- Seals a small cast electronics case to the circuit board on which it stands, in a drone's nose bay that gets damp and dusty.
- Datum: the case's centre.
- The case's rim is 56 × 66 mm with 2 mm walls. In each corner a boss fills 6.5 mm inward from the walls, with an M3 screw at (±23, ±28) mm.
- A plug connector in the middle, 4 × 20 mm, must stay free. Its height holds the case 1.6 mm above the board.
- Cases stand side by side at 62 mm centres across their 56 mm width.
- The screws go in from under the board, through the gasket.
- Three per aircraft, 150,000 a year.

With the gap fixed at 1.6 mm, a 2 mm sheet of EPDM is squeezed by 20 %, enough for a static seal against damp.

The connector alone would not fix that gap at the screws. It holds it only in the middle, 36 mm from them, and the 1.6 mm board would bend in between, so tightened screws would crush the rubber in the corners and strain the connector's solder joints. Each screw therefore runs through a stainless steel spacer ring, bore 3.2 mm, outside 5 mm and 1.6 mm high, on which the case's boss stops. The board's designer is asked to add these rings, twelve per aircraft. They drop into the gasket's holes before the case is set down.

The gasket measures 59 × 69 mm, 1.5 mm more than the case on every side. With an opening of 52 × 62 mm its border is 3.5 mm wide, so the 2 mm wall still lands mostly on rubber if the gasket is laid a little askew. Neighbours at 62 mm centres keep 3 mm apart.

In the corners the rubber reaches 8 mm inward, past the bosses, and has 5.2 mm holes round the spacer rings. Between each hole and the boss's inner edge 0.9 mm of rubber stays squeezed, against damp that creeps in along the screw. The M3 screws and their rings also locate the gasket, so it needs no glue. The connector stands free in the large opening.

Outline, opening and holes are cut together from sheet on a steel-rule die.

CAD program (CadQuery, mm):

```python
"""Module gasket."""

import cadquery as cq

BOTH = (1, -1)
MODULE = (56, 66, 20)
MODULE_SCREWS = [(sx * 23, sy * 28) for sx in BOTH for sy in BOTH]
GASKET = 2

MODULE_ROUND, GASKET_SIZE, GASKET_HOLE, GASKET_CORNER = 5, (MODULE[0] + 3, MODULE[1] + 3), 5.2, 8  # hole: round a 5 mm spacer ring on each screw


def module_room(boss=6.5):
    x, y = MODULE[0] / 2 - 2, MODULE[1] / 2 - 2
    return (
        cq.Workplane("XY")
        .rect(2 * x, 2 * (y - boss))
        .extrude(GASKET)
        .union(cq.Workplane("XY").rect(2 * (x - boss), 2 * y).extrude(GASKET))
        .edges("|Z and (>X or <X or >Y or <Y)")
        .fillet(1)
        .edges("|Z")
        .filter(lambda e: abs(e.Center().x) < x - boss + 0.1 and abs(e.Center().y) < y - boss + 0.1)
        .fillet(3)
    )


def make_module_gasket():
    return (
        cq.Workplane("XY")
        .rect(*GASKET_SIZE)
        .extrude(GASKET)
        .edges("|Z")
        .fillet(MODULE_ROUND)
        .cut(module_room(GASKET_CORNER))
        .faces(">Z")
        .workplane(origin=(0, 0, 0))
        .pushPoints(MODULE_SCREWS)
        .hole(GASKET_HOLE)
    )


result = make_module_gasket()
```
